- Joins the lower and upper rail of a manned multirotor's welded frame near the nose, one on each side.
- Datum: top of the lower rail. The upper rail's underside is at 195. Both rails are 6061 aluminium box beams, 25 wide.
- A cross tie, 35 high and 25 thick, meets the inner face with its axis at 97.5. Its ends are closed by the two posts, and its air must escape during joining.
- A side guard is riveted to the outer face at 97.5, and an equipment panel to the inner face at 50. The rivets are 4 mm.
- Worst load at the top joint: about 85 N m across the craft, from a rotor arm and a handle, together with 57 N m along it, from a rotor on the rail's tip.
- Indoors, dry.
- 20 a year.

Two bending moments meet at the top joint, so the section comes first. The rails are 6061, so I weld in a post of the same alloy, where the metal beside the bead yields at about 110 MPa.

A 25 x 25 x 2 tube has 1,308 mm³ each way: 65 + 44 = 109 MPa, which is no margin. A 35 x 25 x 2 box with its long side along the rail gives 85/1.73 + 57/2.13 = 76 MPa. Its 25 side matches the rail's width.

The post is sawn square at 195 and drilled in a jig. One 4.1 hole runs through both walls at 97.5. Outside it takes the guard's rivet; inside it opens into the tie and vents it while it is welded. A second 4.1 hole, in the inner wall only, takes the panel's rivet at 50. Both holes lie well away from the end welds.

The model, in build123d:

```python
"""Front post."""

from typing import NamedTuple
from build123d import *

BEAM_W, BEAM_H, BEAM_R = 25, 35, 2  # box section of rails and arms
WALL = 2  # of the frame's tubes
LEVELS = 230
POST_L = LEVELS - BEAM_H
FRONT_POST_RIVET = 50
RIVET_DRILL = 4.1
Y = Vector(0, 1, 0)


class Bore(NamedTuple):
    """A drilled hole: where it enters, which way it runs, its diameter and its depth."""

    at: Vector
    along: Vector
    d: float
    depth: float = WALL + 0.5


FRONT_POST_BORES = [
    Bore(Vector(0, BEAM_W / 2, POST_L / 2), -Y, RIVET_DRILL, BEAM_W + 0.5),  # also vents the tie
    Bore(Vector(0, -BEAM_W / 2, FRONT_POST_RIVET), Y, RIVET_DRILL),
]


def box_section(plane, w, h):
    with BuildSketch(plane) as section:
        RectangleRounded(w, h, BEAM_R)
        Rectangle(w - 2 * WALL, h - 2 * WALL, mode=Mode.SUBTRACT)
    return section.sketch


def drill(bores):
    """Drills the piece that is being built."""
    for d, depth in sorted({(b.d, b.depth) for b in bores}):
        with Locations(*[Plane(b.at, z_dir=-b.along) for b in bores if (b.d, b.depth) == (d, depth)]):
            Hole(d / 2, depth)


with BuildPart() as post:
    extrude(box_section(Plane.XY, BEAM_H, BEAM_W), POST_L)
    drill(FRONT_POST_BORES)

result = post.part
```
